An engine fan draws air through an opening in a thin steel wall. The fan needs a rim close round its blade tips, or air slips back past them.

- Fan: 360 mm in diameter, 32 mm deep, starting 5 mm from the wall.
- Opening in the wall: 384 mm in diameter, on the fan's axis; the wall is 2 mm sheet.
- Fixing: M8 nuts on the wall's far side, at 45°, 135°, 225° and 315° on a 420 mm circle.
- The engine shakes on rubber mounts, so keep 10 mm clear of the tips.
- Engine and fan are lowered in after the wall stands, and come out again for repair.
- Hot, oily air. 40 machines a year.

A closed ring would stand in the way as the engine comes down, so I split it into two equal halves. The lower one is fitted first and the upper one once the engine is in. That makes 80 pieces a year of a single design.

The inner diameter matches the opening, 384 mm, and leaves 12 mm round the tips for the engine's shaking. The ring is 20 mm thick, so it covers the first 15 mm of the fan's depth. It is 36 mm wide, which puts the 420 mm screw circle in its middle. Each half has two 9 mm holes.

I cut it from 6061-T6 plate. Aluminium is light on the thin wall and doesn't rust, and a solid half ring keeps its shape where rolled sheet would need a flange. Each half stops 0.5 mm short of the centreline, so the two never jam.

CAD program (FreeCAD, mm):

```python
"""Fan ring. Half of the ring in which the fan's tips run; the upper half goes on when the engine is in."""

import math
import FreeCAD as App
import Part
from FreeCAD import Vector

FAN_SIZE = 360
FAN_GAP = 12
FAN_RING = (36, 20)
SCREWS = {  # size: pitch, socket head, key, across flats, hexagon head, nut, clearance hole
    3: (0.5, 5.5, 2.5, 5.5, 2, 2.4, 3.4), 5: (0.8, 8.5, 4, 8, 3.5, 4.7, 5.5), 6: (1, 10, 5, 10, 4, 5.2, 6.6), 8: (1.25, 13, 6, 13, 5.3, 6.8, 9),
    10: (1.5, 16, 8, 16, 6.4, 8.4, 11), 12: (1.75, 18, 10, 18, 7.5, 10.8, 13.5), 16: (2, 24, 14, 24, 10, 14.8, 17.5), 20: (2.5, 30, 17, 30, 12.5, 18, 22),
    30: (3.5, 45, 22, 46, 18.7, 25.6, 33)}


def circle(d, count, start=0):
    angles = [start + 360 * k / count for k in range(count)]
    return [(d / 2 * math.cos(math.radians(a)), d / 2 * math.sin(math.radians(a))) for a in angles]


def clear(size):
    return SCREWS[size][6]


FAN_OPENING = FAN_SIZE + 2 * FAN_GAP
FAN_SCREWS = circle(FAN_OPENING + FAN_RING[0], 4, 45)

wide, thick = FAN_RING
ring = Part.makeCylinder(FAN_OPENING / 2 + wide, thick)
ring = ring.cut(Part.makeCylinder(FAN_OPENING / 2, thick + 2, Vector(0, 0, -1)))
half = ring.common(Part.makeBox(2 * FAN_OPENING, FAN_OPENING, thick + 2, Vector(-FAN_OPENING, 0.5, -1)))

holes = [Part.makeCylinder(clear(8) / 2, thick + 2, Vector(x, y, -1)) for x, y in FAN_SCREWS[:2]]
result = half.cut(holes)
Part.show(result)
```
